Design one blade for the anticlockwise rotors of a beginner's quadcopter. Two such rotors with two blades each need 800,000 a year.

Datum: the blade's pivot is z, x points outward and the blade moves toward +y. The rotor axis is at x = −6.6.
- It turns on a 2.8 mm pin between two plates, whose faces are at z = 17.9 and 20.9.
- The plates end in a radius of 3.7 mm about the pin. The upper one is 2 mm thick, 7.4 mm wide, and must stop the blade about 110° from straight, either way.
- The arm below reaches z = 15.3.
- The neighbouring rotor limits the tip to 60 mm from the rotor axis.

A rotor lifts 25 g at 6,500 rpm and should reach 38 g at about 8,000, where a blade of 0.6 g pulls outward with some 11 N. Beginners will hit walls and fingers with it.

Strikes decide the material: polypropylene bends and recovers, and it moulds quickly at this volume. A blade 47.5 mm long from its pin puts the tip 54 mm from the rotor axis, inside the limit.

It is widest near the root, about 15 mm, and tapers to 7.3 mm. The pitch falls from about 17 to 14 degrees, because the tip meets the air faster. The section is cambered, about 1.2 mm thick at the root and 0.9 mm at the tip. The edges keep about 0.7 mm so that the mould fills. The lift remains to be tested.

The eye is 2.8 mm high, 0.1 mm clear of each plate, with a 3 mm hole. Beside the hole it has 3.6 x 2.8 mm = 10 mm² of section, so 11 N makes about 1.1 MPa. A raised root begins 3.85 mm from the pin and rises beside the upper plate, whose side stops it.

The part in build123d (millimetres):

```python
"""Blade A."""

import functools
import math
from build123d import *

ON = "on a curve"
DRAFT = 1.0
RIB_DRAFT = 0.6
GAP = 0.1
LEAD_IN = 0.3
BLADE_Z = 17.9
CAP_PLATE_Z = 20.9
PIVOT_R = 1.4
EYE_R = 3.3
BLADE_ROOT, BLADE_L, BLADE_PITCH, BLADE_DRAFT, KNEE_R, TIP_R = 5.1, 47.5, 16, 10, 7, 1.2
BLADE_DROOP = 0.8
BLADE_PLAN = [(BLADE_ROOT, -3.4), (12, -7.9), (BLADE_L, -3.4), (BLADE_L, 3.9), (9.4, 7.5), (BLADE_ROOT, 3.4)]
BLADE_SECTIONS = {BLADE_ROOT - 1: (17.6, BLADE_PITCH + 1, 1.25, 0), BLADE_L + 1: (8, BLADE_PITCH - 2, 0.9, BLADE_DROOP)}
BLADE_MID, BLADE_CAMBER, BLADE_EDGE = 19.4, 0.035, 0.65  # the edge is thick enough to fill
SHIELD, SHIELD_TOP = [(3.85, 0), (5.05, -3.4), (8.2, -2.7, ON), (10.6, -0.6), (10.6, 0.6), (8.2, 2.7, ON), (5.05, 3.4)], 21.6
LOW = (Align.CENTER, Align.CENTER, Align.MIN)


def tan(degrees):
    return math.tan(math.radians(degrees))


def inset(points, by):
    """An anticlockwise outline with each side moved inward."""
    moved = []
    for before, p, after in zip(points[-1:] + points, points, points[1:] + points[:1]):
        a, b = (Vector(u[1] - v[1], v[0] - u[0]).normalized() for u, v in ((before, p), (p, after)))
        step = (a + b) * (by / (1 + a.dot(b)))
        moved.append((p[0] + step.X, p[1] + step.Y, *p[2:]))
    return moved


def outline(points, plane=Plane.XY):
    """A sketch through corners and curve points."""
    start = next(k for k, p in enumerate(points) if ON not in p)
    points = points[start:] + points[:start + 1]
    with BuildSketch(plane) as sketch:
        with BuildLine():
            run = [points[0]]
            for p in points[1:]:
                run.append(p[:2])
                if ON not in p:
                    {2: Line, 3: ThreePointArc}.get(len(run), Spline)(*run)
                    run = [p]
        make_face()
    return sketch.sketch


def level(z):
    return Plane.XY.offset(z)


def block(points, z0, z1, draft=0.0, mode=Mode.ADD):
    """An outline drawn at z0 and extruded to z1, narrowing by the draft."""
    return loft([outline(points, level(z0)), outline(inset(points, abs(z1 - z0) * tan(draft)), level(z1))], ruled=True, mode=mode)


def rib(x0, x1, y0, y1, z0, z1, draft=RIB_DRAFT, mode=Mode.ADD):
    (x0, x1), (y0, y1) = sorted((x0, x1)), sorted((y0, y1))
    return block([(x0, y0), (x1, y0), (x1, y1), (x0, y1)], z0, z1, draft, mode)


def posts(places, r, z0, z1, draft=RIB_DRAFT, mode=Mode.ADD):
    """Round posts or holes of radius r at z0, narrowing toward z1."""
    ends = (r, r - abs(z1 - z0) * tan(draft))[::1 if z1 > z0 else -1]
    with Locations(*[(x, y, min(z0, z1)) for x, y in places]):
        return Cone(*ends, abs(z1 - z0), align=LOW, mode=mode) if draft else Cylinder(r, abs(z1 - z0), align=LOW, mode=mode)


def holes(places, r, z0, z1, draft=0.0):
    return posts(places, r, z0, z1, draft, Mode.SUBTRACT)


def lead_ins(places, r, z, way, size=LEAD_IN):
    """Chamfers at the mouths, at height z, of holes that run up (1) or down (-1) from there."""
    return holes(places, r + size, z, z + way * (size + GAP), 45)


def blade_section(x, chord, pitch, thickness, droop):
    """A cambered section; t runs from -1 at the trailing edge to 1 at the leading edge."""
    def face(t, way):
        y = t * chord / 2
        return y, BLADE_MID - droop + y * tan(pitch) + BLADE_CAMBER * chord * (0.5 - t * t) + way * (thickness + (BLADE_EDGE - thickness) * t * t) / 2
    return outline([face(-1, -1), (*face(0, -1), ON), face(1, -1), face(1, 1), (*face(0, 1), ON), face(-1, 1)], Plane.YZ.offset(x))


def blade_plane():
    """Pitched like the blade, it crosses all its edges, which have draft to both sides of it."""
    fall = BLADE_DROOP / (BLADE_L - BLADE_ROOT)
    return Plane((0, 0, BLADE_MID - GAP + fall * BLADE_ROOT), x_dir=(1, 0, -fall), z_dir=(fall, -tan(BLADE_PITCH), 1))


def blade_plan(rise):
    by = abs(rise) * tan(BLADE_DRAFT)
    with BuildSketch(blade_plane()) as plan:
        Polygon(*inset(BLADE_PLAN, by), align=None)
        fillet(plan.vertices().sort_by(Axis.X)[2:4], KNEE_R - by)
        fillet(plan.vertices().group_by(Axis.X)[-1], TIP_R - by)
    return Pos(0, 0, rise) * plan.sketch


@functools.cache
def blade():
    low, high = BLADE_Z + GAP, CAP_PLATE_Z - GAP
    with BuildPart() as body:
        loft([blade_plan(rise) for rise in (-1.5, 0, 1.5)], ruled=True)
        loft([blade_section(x, *section) for x, section in BLADE_SECTIONS.items()], ruled=True, mode=Mode.INTERSECT)
        posts([(0, 0)], EYE_R, low, high, DRAFT)
        rib(0, BLADE_ROOT + 0.5, -2.4, 2.4, low, high, 0)
        extrude(outline(SHIELD, level(low)), SHIELD_TOP - low, taper=RIB_DRAFT)
        block(inset(SHIELD, 0.9), SHIELD_TOP, SHIELD_TOP - 0.3, 5, Mode.SUBTRACT)
        holes([(0, 0)], PIVOT_R + GAP, low, high)
        lead_ins([(0, 0)], PIVOT_R + GAP, low, 1, LEAD_IN - GAP)
    return body.part


shape = blade()
hand = 1

with BuildPart() as piece:
    add(shape)
    if hand < 0:
        mirror(about=Plane.XZ, mode=Mode.REPLACE)

result = piece.part
```
